The timer motor of a clothes dryer returns to neutral through this fixed contact, at 0.25 A. Origin on the cam's axis at the back of the case, z inward, mm.

- Slot in the floor at (31.0, 19.8), 9.05 along y, 1.0 wide, from z 0 to 2; ribs inside grip 0.8 strip.
- Outside: washer 0.8 thick, to be locked on; then a 6.35 x 0.8 tab (IEC 61210), hole 4.3 from the tip, tip at z −10.5.
- Contact rivet, 3 mm head, 1.5 shank, centred at (0.3, 18.0, 10.3), facing outward at 59° from x. It must stay put when a spring wing presses on it.
- That wing runs from (30.4, 3.0) to (1.6, 20.2), lower edge at z 8.3.
- Cam ratchet: radius 12.2, above z 2.5.
- Support post, 3 diameter, at (1.0, 15.4), up to z 5.7.
- 300,000 a year.

The contact lies on the far side of the moving wing, so the arm has to pass underneath it. I stamp tab, arm and contact seat as one piece of 0.8 mm brass C260. At 0.25 A bare brass is enough.

From the slot the strip turns through 90 degrees and runs inward on edge, between z 2 and 5.7. That leaves 2.6 mm below the wing. A second bend of about 31 degrees makes the last leg parallel to the closed wing, so the contacts meet squarely. Only there does the strip rise, to z 12.3, to hold the contact rivet in a 1.6 mm hole.

Standing on edge, the arm is 3.7 mm deep. Its last leg backs on the case's post, which keeps the contact from being pushed inward. Both bends have 1 mm inside radius. The neck is staked over the washer, beside a standard tab with a 1.7 mm hole.

CAD program (FreeCAD, mm):

```python
"""Terminal X, drawn in its own frame.

The origin is at (31.4, 19.8, 0) in the brief's coordinates, on the strip's outer face in the middle of the slot.
x runs along the brief's -y, y along its z, and z along its -x.
"""

import FreeCAD as App
import Part
from FreeCAD import Vector
from math import acos, atan2, cos, degrees, radians, sin, sqrt, tan

CASE_H = 30.5
BUSH_FLANGE_T = 0.8
END_PLAY = 0.5
FLANGE_T = 1.8
FLANGE_Z = CASE_H - BUSH_FLANGE_T - END_PLAY - FLANGE_T
WAVE_H = 1.1
SHIM_T = 0.2
CLUTCH_SEAT = 0.5
CLUTCH_Z = FLANGE_Z - WAVE_H - 2 * SHIM_T
WEB = 1.5
WHEEL_Z = CLUTCH_Z - CLUTCH_SEAT - WEB
TRACK_R = 20
TRACK_STEP = 2
TRACK_H = 3.6
WING_LIFT = 1  # of a control wing by its lobe
TAB_T, TAB_W, TAB_L, TAB_HOLE_D, TAB_HOLE_AT, TAB_CHAMFER = 0.8, 6.35, 8.2, 1.7, 4.3, 1
TAB_X = 31
TAB_PITCH = 21.3
T_Y = -1.5
SHOULDER, STAKE_L, STAKE_OUT, SEAT, KNEE, EDGE_R = 1.3, 1.5, 0.7, 1, 2.2, 0.4
SLOT_PLAY = 0.1
TAB_OUT = TAB_T + STAKE_L + TAB_L
BLADE_T, BEND_R, ROOT, WING_GAP = 0.4, 1, 4.5, 0.8

# The silver contact rivet, and the wing that suits it
contact_d, contact_h, shank, wing_w = 3, 1, 1.5, 4
nose = 5.5  # depth of the follower: a bent V on a control wing
reach = 9  # from the follower to the contact

track = 3  # from the top
low, high = 2, 5.7  # lower and upper height of the rigid arm


def polar(length, angle):
    return Vector(length * cos(radians(angle)), length * sin(radians(angle)), 0)


def nearest_edge(shape, point):
    return min(shape.Edges, key=lambda e: (e.CenterOfMass - point).Length)


# Where the blade that is riveted to the common terminal bends away
root = Vector(TAB_X - (TAB_T + BLADE_T) / 2, T_Y + ROOT, 0)

# Distance of the closed wing from the shaft
rounding = (BEND_R + BLADE_T / 2) * (sqrt(2) - 1)
tangent = TRACK_R - track * TRACK_STEP + nose + BLADE_T / 2 - rounding - WING_LIFT

# From the shaft to the follower
way = degrees(atan2(root.y, root.x) + acos(tangent / root.Length))

# The contact's place on the last leg of the arm, in the case and then in the terminal's own frame
inward = BLADE_T / 2 + 2 * contact_h + TAB_T / 2
mate = polar(tangent - inward, way) + polar(reach, way + 90)
mate_x = T_Y + TAB_PITCH - mate.y
mate_z = TAB_X + TAB_T / 2 - mate.x
c, s = cos(radians(way)), sin(radians(way))
leg = App.Placement(Vector(mate_x, 0, mate_z), App.Rotation(Vector(0, 1, 0), 180 + way))

neck = TAB_W + 2 * SHOULDER
edge = neck / 2 + SEAT
knee = neck / 2 + KNEE
elbow = mate_z - (knee - mate_x) * tan(radians(way))
level = WHEEL_Z - track * TRACK_H - WING_GAP - wing_w / 2
top = level + wing_w / 2
post = contact_d / 2 + 1

# The tab. Staking spreads the neck's shoulder over the washer.
under, tip = -TAB_T, -TAB_OUT
end = under - STAKE_L * SHOULDER / (SHOULDER + STAKE_OUT)
side = [
    (TAB_W / 2 - TAB_CHAMFER, tip),
    (TAB_W / 2, tip + TAB_CHAMFER),
    (TAB_W / 2, end),
    (neck / 2 + STAKE_OUT, end),
    (neck / 2 + STAKE_OUT, under),
]
outline = side + [(-x, y) for x, y in reversed(side)]
wire = Part.makePolygon([Vector(x, y, 0) for x, y in outline + outline[:1]])
foot = Part.Face(wire).extrude(Vector(0, 0, TAB_T))
corners = [nearest_edge(foot, Vector(x, y, TAB_T / 2)) for x, y in outline if y < under]
foot = foot.makeFillet(EDGE_R, corners)
foot = foot.cut(Part.makeCylinder(TAB_HOLE_D / 2, TAB_T, Vector(0, tip + TAB_HOLE_AT, 0)))
foot = foot.fuse(Part.makeBox(neck, low - under, TAB_T, Vector(-neck / 2, under, 0)))

# The arm, drawn from the side with its two bends
half = TAB_T / 2
outer_r = BEND_R + TAB_T
inside, outside = knee - half, knee + half
bend_x = inside - BEND_R
bend_z = elbow - (BEND_R + half) * tan(radians(90 - way) / 2)


def at(x, z):
    return Vector(x, low, z)


def on_bend(z, r, angle):
    """Point on a bend that has its centre at height z."""
    return at(bend_x + r * cos(radians(angle)), z + r * sin(radians(angle)))


turn = 90 - way
outer_end = at(bend_x + outer_r * s, bend_z + outer_r * c)
inner_end = at(bend_x + BEND_R * s, bend_z + BEND_R * c)
outer_mate = at(mate_x + half * s, mate_z + half * c)
inner_mate = at(mate_x - half * s, mate_z - half * c)
profile = [
    Part.LineSegment(at(-edge, 0), at(bend_x, 0)),
    Part.Arc(at(bend_x, 0), on_bend(outer_r, outer_r, -45), at(outside, outer_r)),
    Part.LineSegment(at(outside, outer_r), at(outside, bend_z)),
    Part.Arc(at(outside, bend_z), on_bend(bend_z, outer_r, turn / 2), outer_end),
    Part.LineSegment(outer_end, outer_mate),
    Part.LineSegment(outer_mate, inner_mate),
    Part.LineSegment(inner_mate, inner_end),
    Part.Arc(inner_end, on_bend(bend_z, BEND_R, turn / 2), at(inside, bend_z)),
    Part.LineSegment(at(inside, bend_z), at(inside, outer_r)),
    Part.Arc(at(inside, outer_r), on_bend(outer_r, BEND_R, -45), at(bend_x, TAB_T)),
    Part.LineSegment(at(bend_x, TAB_T), at(-edge, TAB_T)),
    Part.LineSegment(at(-edge, TAB_T), at(-edge, 0)),
]
wire = Part.Wire([curve.toShape() for curve in profile])
arm = Part.Face(wire).extrude(Vector(0, high - low, 0))
arm = arm.makeFillet(1, [nearest_edge(arm, Vector(-edge, high, half))])
arm = arm.makeFillet(EDGE_R, [nearest_edge(arm, Vector(-edge, low, half))])

# The plate that holds the contact
head = Part.makeBox(2 * post, top - low, TAB_T, Vector(-post, low, -half))
corners = [(post, low), (post, top), (-post, top)]
head = head.makeFillet(1, [nearest_edge(head, Vector(x, y, 0)) for x, y in corners])
head = head.cut(Part.makeCylinder((shank + SLOT_PLAY) / 2, TAB_T, Vector(0, level, -half)))
head.Placement = leg

inner_corner = leg.multVec(Vector(-post, high, 0))
result = arm.fuse(head).fuse(foot).removeSplitter()
result = result.makeFillet(EDGE_R, [nearest_edge(result, inner_corner)])
Part.show(result)
```
